An open pair of greased gears turns on the outside of a steel plate, close to loose cables. Make a guard that keeps the cables out and the grease in. With the large gear's axis as origin, (along, up), the pinion sits at (92.9, -24.0). The tip radii are 69 and 33 mm, and both gears end 22 mm off the plate. Rods sweep across at 24 mm, so the guard can't cover the gears' faces. A rod's pin travels from (107, 24) to (160, 46). The clip on it is 23 mm across, and the pin's end comes down to 19 mm off the plate. The plate ends 50 mm above the origin, so the large gear stands out over its edge; that gear's back is 2 mm off the plate's face. The pinion stands in the middle of an 80 mm hole through the plate, which its reducer closes 8 mm below the face. The plate can be drilled and tapped anywhere clear of the gears. No load but a cable's push; indoors, up to 40 °C. We need 1,500 a year.

With no room over the gears, the guard is a band that stands on the plate, 22.5 mm high: 0.5 above the gears and 1.5 under the rods. It follows both gears about 2 mm off their tips.

Above the plate's edge the band has nothing behind it. A plain band would leave an opening 101 mm wide and 21 high at the large gear's back, where a cable could reach the teeth and grease could get out. The guard therefore has a flat back there: 2 mm ABS sheet, cemented under the band's foot, out to the band's outside and down to 0.5 mm from the plate's edge. Moulded on, it would lie in the core's way. The back lies level with the plate, so the gear keeps its 2 mm, but the guard must go on before the large gear. We ask for that gear to be pressed on cold, since ABS softens at about 95 °C.

Round the pinion the band's outside has a radius of 37 mm, and the hole in the plate one of 40. A plain foot would hang over the hole there, and grease could run out through a slit 3 mm wide. The foot therefore has a flange outward, moulded on, 3 mm thick like the ears and out to 43 mm from the pinion's axis, so that it lies on the plate all round the hole's open side.

A straight side between the gears would pass 10 mm from the centre of the rod's pin, and the clip has a radius of 11.5. The band therefore draws in there, in a hollow of 22 mm radius.

ABS stands the grease and the light pushes, and at 1,500 a year a small mould pays for a shape that would be awkward to bend from strip. The wall is 2 mm throughout, with 1 degree of draft so that it leaves the core that rises through it. Two ears, 12 mm wide and 3 thick, each take an M4 screw.

The model, in build123d:

```python
"""Gear guard. It stands on the plate's face at z = 0, with the large gear's axis at (-237, 118)."""

from functools import cache
from math import acos, atan2, cos, degrees, dist, radians, sin
from build123d import *

UP = (0, 0, 1)
CLEARANCE = {3: 3.4, 4: 4.5, 5: 5.5, 6: 6.6, 8: 9, 10: 11}
SEAM = 0.5
CHEEK_X = 134
CHEEK_T = 12
CHEEK_TOP = 168
CRANK_X = 148
CRANK_T = 20
CRANK = (-237, 118)
LIFT_MODULE = 3
LIFT_PINION_Z = 20
CRANK_GEAR_Z = 44
MESH_ANGLE = -14.5
GEAR_GUARD_GAP, GEAR_GUARD_WALL, GEAR_GUARD_EARS, GEAR_GUARD_EAR = 2, 2, [(-150, 158), (-165, 47)], (12, 3)
GEAR_GUARD_WAIST, GEAR_GUARD_WAIST_R = (-136, 154), 24  # clears the push rod's pin
GEAR_GUARD_FLANGE_R = 43  # reaches past the plate's hole round the pinion, whose radius is 40


def polar(r, angle, centre=(0, 0)):
    return (centre[0] + r * cos(radians(angle)), centre[1] + r * sin(radians(angle)))


def heading(a, b):
    return degrees(atan2(b[1] - a[1], b[0] - a[0]))


LIFT_DRIVE = polar(LIFT_MODULE * (LIFT_PINION_Z + CRANK_GEAR_Z) / 2, MESH_ANGLE, CRANK)


def on(point, way=UP, across=None):
    """A place whose z points along way."""
    return Location(Plane(point, x_dir=across, z_dir=way))


def outline(points, radius=0, plane=Plane.XY):
    """A polygon with round corners."""
    with BuildSketch(plane) as sketch:
        with BuildLine():
            FilletPolyline(*points, radius=radius, close=True) if radius else Polyline(*points, close=True)
        make_face()
    return sketch.sketch


def band_round(*circles):
    """The outline of a band round circles (x, y, r), counter-clockwise; a negative radius makes a hollow."""
    pairs = list(zip(circles, circles[1:] + circles[:1]))
    normals = [heading(a, b) - degrees(acos((a[2] - b[2]) / dist(a[:2], b[:2]))) for a, b in pairs]
    with BuildSketch() as sketch:
        with BuildLine():
            for k, (a, b) in enumerate(pairs):
                Line(polar(a[2], normals[k], a), polar(b[2], normals[k], b))
                sweep = (normals[k] - normals[k - 1]) % 360 - (360 if a[2] < 0 else 0)
                ThreePointArc(*(polar(a[2], normals[k - 1] + f * sweep, a) for f in (0, 0.5, 1)))
        make_face()
    return sketch.sketch


@cache
def hole(d, depth, sink=0, counterbore=None, blind=False):
    """A hole down from z = 0, with a countersink's diameter or a counterbore's (diameter, depth); a blind one ends in the drill's point."""
    r = d / 2
    mouth = [(sink / 2, 0), (r, r - sink / 2)] if sink else [(r, 0)]
    if counterbore:
        mouth = [(counterbore[0] / 2, 0), (counterbore[0] / 2, -counterbore[1]), (r, -counterbore[1])]
    return Solid.revolve(outline([(0, 0), *mouth, (r, -depth), (0, -depth - 0.6 * r * blind)], plane=Plane.XZ).face(), 360, Axis.Z)


def drill(places, d, depth, **mouth):
    add([hole(d, depth, **mouth).moved(place) for place in places], mode=Mode.SUBTRACT)


def at_height(points, z, way=UP):
    return [on((*p, z), way) for p in points]


GEAR_GUARD_H = CRANK_X + CRANK_T + SEAM - CHEEK_X - CHEEK_T


def gear_guard_outline(wall):
    """The band's foot round both gears; wall is 0 for its inside."""
    large, small = (LIFT_MODULE * (teeth + 2) / 2 + GEAR_GUARD_GAP + wall for teeth in (CRANK_GEAR_Z, LIFT_PINION_Z))
    return band_round((*CRANK, large), (*LIFT_DRIVE, small), (*GEAR_GUARD_WAIST, wall - GEAR_GUARD_WAIST_R))


def gear_guard_form(wall):
    """The band as a solid on the plate's face. It keeps cables out, and the open-gear grease in."""
    return Solid.extrude_taper(gear_guard_outline(wall).face(), (0, 0, GEAR_GUARD_H), 1)


def gear_guard_back():
    """The flat back that closes the band above the plate's edge."""
    with BuildSketch() as sketch:
        add(gear_guard_outline(GEAR_GUARD_WALL))
        with Locations((CRANK[0], CHEEK_TOP + SEAM)):
            Rectangle(200, 100, align=(Align.CENTER, Align.MIN), mode=Mode.INTERSECT)
    return sketch.sketch


ear_w, ear_t = GEAR_GUARD_EAR
with BuildPart() as part:
    with BuildSketch():
        for ear in GEAR_GUARD_EARS:
            SlotCenterPoint(polar(ear_w, heading(ear, CRANK), ear), ear, ear_w)
        with Locations(LIFT_DRIVE):
            Circle(GEAR_GUARD_FLANGE_R)
    extrude(amount=ear_t)
    add(gear_guard_form(GEAR_GUARD_WALL))
    add(gear_guard_form(0), mode=Mode.SUBTRACT)
    # Cut from sheet and cemented under the foot, level with the plate
    extrude(Pos(0, 0, -GEAR_GUARD_WALL) * gear_guard_back(), GEAR_GUARD_WALL, dir=UP)
    drill(at_height(GEAR_GUARD_EARS, ear_t), CLEARANCE[4], ear_t)

result = part.part
```
